The first gear of a servo's reduction sits on the motor shaft. Heights count from where the shaft's flat begins.

- Shaft: 1.5 mm across, with a flat 0.65 mm from the axis and 2.4 mm long.
- Mating wheel: 46 teeth, module 0.3, 20 degrees, profile shift −0.45, 8.25 mm away, at heights 1.0 to 2.0.
- Standard centre distance, so the two shifts cancel.
- 18,500 rpm free and 13 mN m stalled, in grease.
- It turns in a blind hole 4.2 mm across that ends at height 2.9, and passes through that hole when the motor is fitted.
- 3,000 a year.

Centre distance and module fix the count: 2 x 8.25 / 0.3 − 46 = 9 teeth. So few would be badly undercut, and the +0.45 shift that matches the wheel nearly cures it. The shift also sharpens the tips, so 0.1 module comes off them, which leaves 3.51 mm over the teeth and 0.35 mm to the hole.

Between bore and tooth root only (2.22 − 1.53) / 2 = 0.35 mm of steel is left. A press fit could split that, so the bore follows the flatted shaft with 0.03 mm for adhesive. The flat drives. Even without it, the bond would see only about 1.5 MPa at stall.

The pinion is 2.4 mm long, though the wheel needs 1 mm, to use the whole flat for the bond. It has one section throughout, so it is parted from 16MnCr5 bar, broached, hobbed from end to end and case-hardened against wear at motor speed.

The part in CadQuery (millimetres):

```python
"""Motor pinion."""

from math import acos, cos, pi, radians, sin, tan
import cadquery as cq


class Gear:
    def __init__(self, module, teeth, shift, angle=20, topped=0, backlash=0.015):
        self.module = module
        self.teeth = teeth
        self.shift = shift
        self.angle = angle
        self.topped = topped  # modules taken off the tips of a pinion that would end in an edge
        self.backlash = backlash  # taken off the teeth

    @property
    def pitch(self):
        return self.module * self.teeth

    @property
    def tip(self):
        return self.pitch + 2 * self.module * (1 + self.shift - self.topped)

    @property
    def root(self):
        return self.pitch - 2 * self.module * (1.25 - self.shift)


MOTOR_PINION = Gear(0.3, 9, 0.45, topped=0.1)
MOTOR_PINION_L = 2.4
BOND_GAP = 0.03
MOTOR_SHAFT = 1.5
MOTOR_FLAT = 0.65


def polar(r, angle):
    return r * cos(angle), r * sin(angle)


def teeth_outline(gear):
    """Involute teeth, the first on +x."""
    pressure = radians(gear.angle)
    base, root, top = gear.pitch / 2 * cos(pressure), gear.root / 2, gear.tip / 2
    thickness = gear.module * (pi / 2 + 2 * gear.shift * tan(pressure)) - gear.backlash
    start = max(base, root)
    radii = [start + (top - start) * (k / 4) ** 1.5 for k in range(5)]
    rolls = [acos(min(base / r, 1)) for r in radii]
    flank = [(r, thickness / gear.pitch + tan(pressure) - pressure - tan(a) + a) for r, a in zip(radii, rolls)]
    foot, head, step = flank[0][1], flank[-1][1], 2 * pi / gear.teeth
    outline = cq.Workplane("XY").moveTo(*polar(root, -foot))
    for middle in (k * step for k in range(gear.teeth)):
        if root < base:
            outline = outline.lineTo(*polar(base, middle - foot))
        outline = (
            outline
            .spline([polar(r, middle - half) for r, half in flank[1:]], includeCurrent=True)
            .threePointArc(polar(top, middle), polar(top, middle + head))
            .spline([polar(r, middle + half) for r, half in flank[-2::-1]], includeCurrent=True)
        )
        if root < base:
            outline = outline.lineTo(*polar(root, middle + foot))
        outline = outline.threePointArc(polar(root, middle + step / 2), polar(root, middle + step - foot))
    return outline.close()


def motor_shaft(length, play=0.0):
    """The motor's shaft with its flat."""
    flat = (
        cq.Workplane("XY", origin=(MOTOR_FLAT + play / 2, 0, 0))
        .box(MOTOR_SHAFT, 2 * MOTOR_SHAFT, length, centered=(False, True, False))
    )
    return cq.Workplane("XY").circle((MOTOR_SHAFT + play) / 2).extrude(length).cut(flat)


result = (
    teeth_outline(MOTOR_PINION)
    .extrude(MOTOR_PINION_L)
    .cut(motor_shaft(MOTOR_PINION_L, BOND_GAP))
)
```
